A polypropylene pipe spreads liquid from a drone's spray tank to four pumps. Its bore is cored from both ends, which leaves two open ends to close for good; nobody will open them again.

Datum is the pipe's end face: outside diameter 18 mm, bore 13 mm with half a degree of taper, narrowing inward. The nearest pump port begins 11 mm inside the bore and has to stay open.

The pipe is on the suction side, so the pressure is never more than half a bar either way. It carries pesticide mixtures, and a leak of air would starve the pumps. 40,000 a year.

A permanent, airtight joint in a polypropylene pipe calls for a weld, so the plug is polypropylene too. Half a bar on a 13 mm bore is only 6.6 N; tightness matters, not strength.

The plug has a flange 18 mm across and 2 mm thick, which meets the pipe's end face all round and gives the weld its ring. A spigot of 13 mm centres it in the bore. It is 6 mm long and ends 5 mm short of the first port.

The spigot is hollow, with a wall of a little over 2 mm, close to the flange's thickness. That keeps sink marks off the face to be welded. All sides are drafted and nothing is undercut, so a simple two-part mould makes it, with no later work.

The model, in CadQuery:

```python
"""Manifold plug."""

import cadquery as cq

plug = (
    cq.Workplane("XZ")
    .polyline([(0, 0), (4.2, 0), (4.4, -6), (6.42, -6), (6.5, 0), (9, 0), (8.9, 2), (0, 2)])
    .close()
    .revolve(360, (0, 0, 0), (0, 1, 0))
)

result = plug
```
